Each jaw of a centring gripper carries one finger and slides 5 mm inward from open. Datum: gripper centre line and jaw underside, jaw open.

- Guide, hard-anodised aluminium, out to 59 mm: 18.3 mm wide, 25.8 over three grooves a side at heights 2.7, 7.3 and 11.9; groove floors 1 mm, flanks 15°.
- Driving hook: T-head 14 × 3.94 mm, neck 7 mm, with 4.5 mm free behind the head. Its face leans 22.6°, passing 19 mm out at height 17.5 and further out below.
- Fixed plate: radius 20.5, underside at height 18.
- Finger: two M6 at 32.5 and 52.5 mm, 10 mm sleeves; seat above the housing face at height 20.
- Switch cam 12.4 × 6.8 × 8 mm under the outer end, 49.4 mm out, adjustable 5 mm outward; M2.5 × 20 screw 2.7 mm aside, height 3.4.
- Load: 1,900 N, 45 mm above the seat.
- 1,500 a year; greased, dusty.

The finger's leverage decides this part: some 100 N·m has to go into a guide about 42 mm long. Three ribs a side spread it. I mill the jaw from 16MnCr5, case-harden it, grind rib flanks and ramps, and blacken it. Gashes 2.4 mm high between the ribs give the wheel its run-out.

The body is 18 mm wide, 25.5 over the ribs and 21 mm high, so the finger seat clears the housing by 1 mm. Inside 26 mm the top drops by 3.2 mm and passes under the fixed plate, with 0.5 mm left at the plate's edge when closed.

A slanted T-slot in the inner end takes the hook. Its lips are 4 mm thick and pull the jaw back in. The end has a lead-in on its sides, ribs and underside.

The cam sits in a pocket 7 mm high. Its M2.5 thread is 5 mm long and breaks into a 6 mm relief, so the tap never works in a deep blind hole and the screw's tip has room.

The model, in FreeCAD:

```python
"""Jaw. It runs along +x; its origin is on the centre line, level with its underside."""

import FreeCAD as App
import Part
from FreeCAD import Vector
from math import atan2, cos, degrees, radians, tan

PITCH = {2.5: 0.45, 3: 0.5, 4: 0.7, 5: 0.8, 6: 1.0, 8: 1.25}
TAP_DRILL = {2.5: 2.05, 3: 2.5, 4: 3.3, 5: 4.2, 6: 5.0, 8: 6.8}
LEAD_IN = 0.3
JAW_STROKE = 5
PISTON_STROKE = 12
RAMP_ANGLE = degrees(atan2(JAW_STROKE, PISTON_STROKE))
JAW_W, JAW_OVER_RIBS, JAW_Z, JAW_H = 18, 25.5, 32, 21
RIB_COUNT, RIB_FIRST, RIB_PITCH, RIB_TIP, RIB_FLANK = 3, 2.7, 4.6, 1, 15
RIB_HEIGHTS = [RIB_FIRST + k * RIB_PITCH for k in range(RIB_COUNT)]
GASH_W = 2.4  # run-out for the grinding wheel between two ribs
GASH_HEIGHTS = [z + RIB_PITCH / 2 for z in RIB_HEIGHTS[:-1]]
RIB_LEAD_ANGLE, RIB_LEAD_OVERRUN = 30, 0.25  # lead-in round the jaw's inner end
JAW_START, PAD_START, JAW_END, PAD_H, JAW_EDGE = 11.5, 26, 63.5, 3.2, 0.3
FINGER_FIRST, FINGER_PITCH, FINGER_M, FINGER_DEPTH = 32.5, 20, 6, 11
FINGER_HOLES = (FINGER_FIRST, FINGER_FIRST + FINGER_PITCH)
SLEEVE_D, SLEEVE_DEPTH = 10, 3
WEDGE_Z = 39.5
WEDGE_H = 10
RAMP_TOP = 19
HOOK_W, HOOK_T, NECK_W, LIP_T = 14, 4, 7, 4
SIDE_PLAY = 0.2
POCKET_START, POCKET_W, POCKET_H, POCKET_CORNER = 45.5, 12.6, 7, 2.5
CAM_H = 6.8
CAM_SCREW_Y, CAM_SCREW_Z = 2.7, CAM_H / 2
CAM_CLAMP_M = 2.5
CAM_CLAMP_THREAD = 5
CAM_RELIEF_D, CAM_RELIEF_DEPTH = 6, 5.5
CAM_RELIEF_X = POCKET_START - CAM_CLAMP_THREAD - CAM_RELIEF_D / 2

DOWN = Vector(0, 0, -1)


def ramp(base_z):
    """Across the ramp of the jaw on +x, for a piece whose origin is at base_z: x leaves the ramp, z runs up along it."""
    return App.Placement(Vector(RAMP_TOP, 0, WEDGE_Z + WEDGE_H - base_z),
                         App.Rotation(Vector(0, 1, 0), -RAMP_ANGLE))


def rib_half(y):
    """Half the thickness of a jaw's rib at y from the jaw's middle."""
    return RIB_TIP / 2 + (JAW_OVER_RIBS / 2 - y) * tan(radians(RIB_FLANK))


def toothed(width, over_teeth, bottom, top, play=0):
    """Corners of the guide's section, as (y, height over the jaw's underside)."""
    side = [(width / 2, bottom)]
    for z in RIB_HEIGHTS:
        for y, way in ((width / 2, -1), (over_teeth / 2, -1), (over_teeth / 2, 1), (width / 2, 1)):
            side.append((y, z + way * (rib_half(y) + play)))
    side.append((width / 2, top))
    return side + [(-y, z) for y, z in reversed(side)]


def inner_end(z):
    """Where the jaw's slanted inner end lies on x, at z over its underside."""
    return RAMP_TOP - (HOOK_T + LIP_T) / cos(radians(RAMP_ANGLE)) + (WEDGE_Z + WEDGE_H - JAW_Z - z) * tan(radians(RAMP_ANGLE))


def jaw_outline(grow):
    """The jaw's section, grown on its sides, flanks and underside."""
    return toothed(JAW_W + 2 * grow, JAW_OVER_RIBS + 2 * grow, -grow, JAW_H + 1, grow)


def drill_depth(m, thread):
    """A blind hole is drilled 1.5 pitches and a little deeper than it is tapped."""
    return round(thread + 1.5 * PITCH[m] + 0.1, 1)


def led_in_hole(d, depth, top):
    hole = Part.makeCylinder(d / 2, depth, top, DOWN)
    return hole.fuse(Part.makeCone(d / 2 + LEAD_IN, d / 2, LEAD_IN, top, DOWN))


def closed_wire(points):
    return Part.makePolygon(points + points[:1])


section = closed_wire([Vector(JAW_START, y, z) for y, z in toothed(JAW_W, JAW_OVER_RIBS, 0, JAW_H)])
jaw = Part.Face(section).extrude(Vector(JAW_END - JAW_START, 0, 0))
gash_depth = JAW_OVER_RIBS - JAW_W
for side in (-1, 1):
    for z in GASH_HEIGHTS:
        corner = Vector(JAW_START, side * JAW_OVER_RIBS / 2 - gash_depth / 2, z - GASH_W / 2)
        jaw = jaw.cut(Part.makeBox(JAW_END - JAW_START, gash_depth, GASH_W, corner))
jaw = jaw.removeSplitter()

# The step that runs under the front plate
jaw = jaw.cut(Part.makeBox(PAD_START, JAW_W, PAD_H, Vector(0, -JAW_W / 2, JAW_H - PAD_H)))
jaw = jaw.makeChamfer(JAW_EDGE, [e for e in jaw.Edges if abs(e.CenterOfMass.z - JAW_H) < 1e-4])

# Slanted inner end, with a lead-in round body and ribs
lead = (LEAD_IN + RIB_LEAD_OVERRUN) / tan(radians(RIB_LEAD_ANGLE))
sections = []
for shift, grow in ((0, -LEAD_IN), (lead, RIB_LEAD_OVERRUN), (JAW_END, RIB_LEAD_OVERRUN)):
    sections.append(closed_wire([Vector(inner_end(z) + shift, y, z) for y, z in jaw_outline(grow)]))
jaw = jaw.common(Part.makeLoft(sections, True, True))

# T-slot for the wedge's hook
hook, neck = [Part.makeBox(depth, width, 4 * JAW_H, Vector(-depth, -width / 2, -2 * JAW_H))
              for depth, width in ((HOOK_T, HOOK_W + 2 * SIDE_PLAY), (HOOK_T + 2 * LIP_T, NECK_W + 2 * SIDE_PLAY))]
slot = hook.fuse(neck).removeSplitter()
jaw = jaw.cut(slot.transformed(ramp(JAW_Z).toMatrix()))

# Cam pocket, and the thread of the cam's clamp screw with its relief
pocket = Part.makeBox(2 * (JAW_END - POCKET_START), POCKET_W, POCKET_H, Vector(POCKET_START, -POCKET_W / 2, 0))
pocket = pocket.makeFillet(POCKET_CORNER, [e for e in pocket.Edges if e.BoundBox.ZLength > POCKET_H / 2])
jaw = jaw.cut(pocket)
jaw = jaw.cut(Part.makeCylinder(CAM_RELIEF_D / 2, CAM_RELIEF_DEPTH, Vector(CAM_RELIEF_X, CAM_SCREW_Y, 0)))
jaw = jaw.cut(Part.makeCylinder(CAM_CLAMP_M / 2, POCKET_START + POCKET_CORNER - CAM_RELIEF_X,
                                Vector(CAM_RELIEF_X, CAM_SCREW_Y, CAM_SCREW_Z), Vector(1, 0, 0)))

# Finger seats; the outer tap drill runs on into the pocket
for x, drilled in zip(FINGER_HOLES, (drill_depth(FINGER_M, FINGER_DEPTH), JAW_H - POCKET_H)):
    jaw = jaw.cut(led_in_hole(SLEEVE_D, SLEEVE_DEPTH, Vector(x, 0, JAW_H)))
    jaw = jaw.cut(led_in_hole(FINGER_M, FINGER_DEPTH - SLEEVE_DEPTH, Vector(x, 0, JAW_H - SLEEVE_DEPTH)))
    jaw = jaw.cut(Part.makeCylinder(TAP_DRILL[FINGER_M] / 2, drilled, Vector(x, 0, JAW_H), DOWN))

result = jaw
Part.show(result)
```
